A cam switch with 400 V tabs is mounted in front of an earthed steel plate. One sheet is needed behind the switch and one on its front. Both also steady a plastic crank that runs past the switch. Positions are right and up from the switch's shaft.

- Body: 40 x 40 mm, centred. Its shaft, 8 mm thick, comes out at the front.
- Two M3 screws at (0, 13) and (0, -13) clamp sheets and switch to the plate.
- Tabs stick out on the left as far as -28, between heights -4.7 and 16.7. The nearest is 8.6 mm in front of the rear sheet.
- The crank's 7 mm spindle passes at (-27.8, -11.2) and turns 90° by screwdriver.
- From any tab to the plate, round the sheet's edges or through its holes, keep 10 mm.
- Flame-retardant; 6,000 a year.

Both sheets can be the same piece, since the screws and the spindle pass through both. The hole for the switch's shaft is idle in the rear one, where the switch's body covers it. Flat polycarbonate sheet of a V0 grade insulates and is tough enough to serve as a bearing for an occasional quarter turn. A steel-rule die cuts it with all its holes.

The sheet is 64 x 45.5 mm and 2 mm thick. Its upper edge is 8.9 mm above the highest tab. The path round it is √(8.9² + 8.6²) + 2 = 14 mm. The spindle's hole is the tighter place: its edge comes within 2.9 mm of the lowest tab in height, which gives 9.1 + 2 = 11 mm.

That hole is 7.3 mm wide, so the spindle turns freely but stays in line. The switch shaft gets 9 mm, because the switch guides it already. The screws pass through 3.1 mm holes and so place the sheet closely. Corners are rounded to 3 mm.

CAD program (OpenSCAD, mm):

```openscad
// Switch barrier. Behind the test switch it parts the tabs from the earthed plate; in front of it, it is the crank's bearing.
// x runs right and z up from the product's lower left corner: the switch's shaft is at TEST_SWITCH, (64, 62.4), and the crank's spindle at KNOB.
// The sheet's rear face is at y = 0, its front at y = -2.

$fn = 96;

PLAY = 0.2;
KNOB = [36.2, 51.2];
TEST_REACH = 30;
TEST_ANGLE = 22;
TEST_SPINDLE = 7;
TEST_SHAFT = [8, 5];
TEST_SCREW_PITCH = 26;
BARRIER_T = 2;
BARRIER_X = [20, 84];
BARRIER_Z = [42.5, 88];  // 14 round its edge from each tab to the plate

function polar(r, angle, about = [0, 0]) = about + r * [cos(angle), sin(angle)];

function span(middle, width) = [middle - width / 2, middle + width / 2];

// A rectangle between the ends u and v, with corners of radius r.
module rect(u, v, r = 0) {
    offset(r) offset(delta = -r)
        translate([u[0], v[0]])
            square([u[1] - u[0], v[1] - v[0]]);
}

module discs(dia, centres = [[0, 0]]) {
    for (c = centres)
        translate(c) circle(d = dia);
}

// Extrudes a profile in x and z from the front plane toward -y.
module along_d(start, end) {
    rotate([90, 0, 0])
        translate([0, 0, start])
            linear_extrude(end - start) children();
}

TEST_SWITCH = polar(TEST_REACH, TEST_ANGLE, KNOB);
TEST_SCREWS = [for (z = span(TEST_SWITCH[1], TEST_SCREW_PITCH)) [TEST_SWITCH[0], z]];

module barrier() {
    along_d(0, BARRIER_T)
        difference() {
            rect(BARRIER_X, BARRIER_Z, 3);
            discs(3.1, TEST_SCREWS);
            discs(TEST_SPINDLE + 1.5 * PLAY, [KNOB]);
            discs(TEST_SHAFT[0] + 1, [TEST_SWITCH]);
        }
}

barrier();
```
